The front, sides and top of a robot pipette need a housing that slips on from the front. Take x across and y back from the piston's axis, z up from the housing's lower edge at the front, in mm.

Inside stands a frame 37.2 wide at y −34, widening 1.3° a side toward the robot's mount at y 24. Its top is at z 207.4 at the front, rising backward at 1.3°, and has M3 threads at (±10, 18). Its parts reach forward to y −29.5.

A separate cap closes the bottom. Its upright lip ends at z −0.6 at the front, with inner faces 40 apart there and at y −33 and 22.5, and is open down to z −6.6. Its sides open backward at 1.3° a side, like the frame, and its rim falls backward at the same angle. The cap's hook, 10 wide, needs something to hang on: its barb's underside is at z 1.9 and spans y −30.6 to −29.6. It can pull with about 25 N.

A label of 33.2 x 24.2 x 0.5 goes on the front. Overall limits are 50 wide and 65 deep. It is wiped with ethanol. Make 3,000 a year.

A shell open at back and bottom can be moulded in PC-ABS with the core leaving backward. The sides open at 1.3°, like the frame, which keeps 0.2 mm of play all the way and gives the draft. Walls are 2.2 mm and the top is 2.5.

The back edge stops at y 23.7, so the frame and not the shell meets the robot. Two screws hold the top; their holes have flat washer seats and are formed by the one slide.

At the bottom a 1 mm thick tongue hangs inside the cap's lip, down to z −3.2 at the front and −6.1 at the back, which locates the joint, and a chamfer leads it in. A ledge 14 wide and 1.3 thick stands 2 mm in from the front wall, its top at z 1.7. The barb catches it by 0.8 mm.

The label lies in a recess 0.5 deep with 0.3 mm of play around it, so its edge is not rubbed up by wiping.

CAD program (FreeCAD, mm):

```python
"""Cover.

The solid's z is from the cover's lower edge at the front. TOP and the names in _Z are heights
from the end of the pipette's nozzle, 92.1 below that edge."""

import math

import FreeCAD as App
import Part
from FreeCAD import Vector

WIDTH, TOP, EDGE_R = 42, 302, 3
FRONT, BACK = -34, 24  # the back is the mount face
DRAFT = 1.3  # cover and chassis open toward the back
SLOPE = math.tan(math.radians(DRAFT))
WALL = 2.2
TOP_WALL = 2.5
RIM_BACK = BACK - 0.3  # cover and cap stay clear of the robot's mount
TONGUE, TONGUE_H, TONGUE_END, TONGUE_DRAFT, TONGUE_LEAD_IN = 1, 3.2, 21.8, 3, 0.5  # the cap's lip holds it front and back
CATCH_W, CATCH_T, CATCH_OUT, CATCH_Z = 14, 1.3, 2, 93.8  # ledge inside the front, for the cap's hook
LABEL_W, LABEL_H, LABEL_T, LABEL_R = 33.2, 24.2, 0.5, 0.5
LABEL_Z, LABEL_GAP = 107.2, 0.3
CAP_Z, CAP_H, SEAM = 82.5, 9, 0.6
COVER_Z = CAP_Z + CAP_H + SEAM
M3_CLEAR = 3.4
M3_WELL = 7.4
END_SCREW_Y = 18  # cap and cover screws, on washers and tightened to 0.25 N m
END_SCREWS = [(x, END_SCREW_Y) for x in (-10, 10)]


def spread(y):
    """How far a drafted face has opened between the front and y."""
    return (y - FRONT) * SLOPE


def drafted_box(width, z0, z1, front, back, front_r=0, top_r=0):
    """A box that measures width by z0 to z1 in the front's plane, and opens toward the back."""
    profiles = []
    for y in (back, front):
        x, low, high = width / 2 + spread(y), z0 - spread(y), z1 + spread(y)
        corners = [Vector(-x, y, low), Vector(x, y, low), Vector(x, y, high), Vector(-x, y, high)]
        profiles.append(Part.makePolygon(corners + corners[:1]))
    box = Part.makeLoft(profiles, True, True)
    face = min(box.Faces, key=lambda f: f.CenterOfMass.y)
    top = max(box.Faces, key=lambda f: f.CenterOfMass.z)
    upright = sorted(face.Edges, key=lambda e: e.CenterOfMass.z)[1:3]
    if top_r:
        box = box.makeFillet(top_r, upright + sorted(top.Edges, key=lambda e: e.CenterOfMass.y)[:3])
    elif front_r:
        box = box.makeFillet(front_r, upright)
    return box


COVER_SCREW_Z = TOP + spread(END_SCREW_Y) - 0.3
TONGUE_EDGE = App.Placement(Vector(0, FRONT, -TONGUE_H), App.Rotation(Vector(1, 0, 0), -TONGUE_DRAFT))


def cover_room():
    return drafted_box(WIDTH - 2 * WALL, -CAP_H, TOP - TOP_WALL - COVER_Z, FRONT + WALL, BACK, top_r=EDGE_R - WALL)


def cover_screw_holes():
    """For two screws from above, with a flat seat for each washer."""
    holes = []
    for x, y in END_SCREWS:
        z = COVER_SCREW_Z - COVER_Z
        holes.append(Part.makeCylinder(M3_WELL / 2, TOP_WALL, Vector(x, y, z)))
        holes.append(Part.makeCylinder(M3_CLEAR / 2, 2 * TOP_WALL, Vector(x, y, z - 2 * TOP_WALL)))
    return holes[0].multiFuse(holes[1:])


step = WALL - TONGUE

# tongue that stands inside the cap, with a lead-in
tongue = drafted_box(WIDTH - 2 * step, -CAP_H, TONGUE_H, FRONT + step, TONGUE_END, front_r=EDGE_R - step)
below = Part.makeBox(2 * WIDTH, 80, 20, Vector(-WIDTH, -10, -20))
tongue = tongue.cut(below.transformed(TONGUE_EDGE.toMatrix()))
bottom = min(tongue.Faces, key=lambda f: f.CenterOfMass.z)
tongue = tongue.makeChamfer(TONGUE_LEAD_IN, sorted(bottom.Edges, key=lambda e: e.CenterOfMass.y)[:-1])

cover = drafted_box(WIDTH, 0, TOP - COVER_Z, FRONT, RIM_BACK, top_r=EDGE_R)
cover = cover.fuse(tongue).removeSplitter()
cover = cover.cut(cover_room())

# ledge for the cap's hook
catch = Part.makeBox(
    CATCH_W, CATCH_OUT, CATCH_T, Vector(-CATCH_W / 2, FRONT + WALL, CATCH_Z - COVER_Z - CATCH_T)
)
cover = cover.fuse(catch).removeSplitter()

label_w, label_h = LABEL_W + 2 * LABEL_GAP, LABEL_H + 2 * LABEL_GAP
label = Part.makeBox(label_w, LABEL_T, label_h, Vector(-label_w / 2, FRONT, LABEL_Z - COVER_Z - label_h / 2))
label = label.makeFillet(LABEL_R + LABEL_GAP, [e for e in label.Edges if e.BoundBox.YLength > LABEL_T / 2])
cover = cover.cut(label)

cover = cover.cut(cover_screw_holes())

result = cover.removeSplitter()
Part.show(result)
```
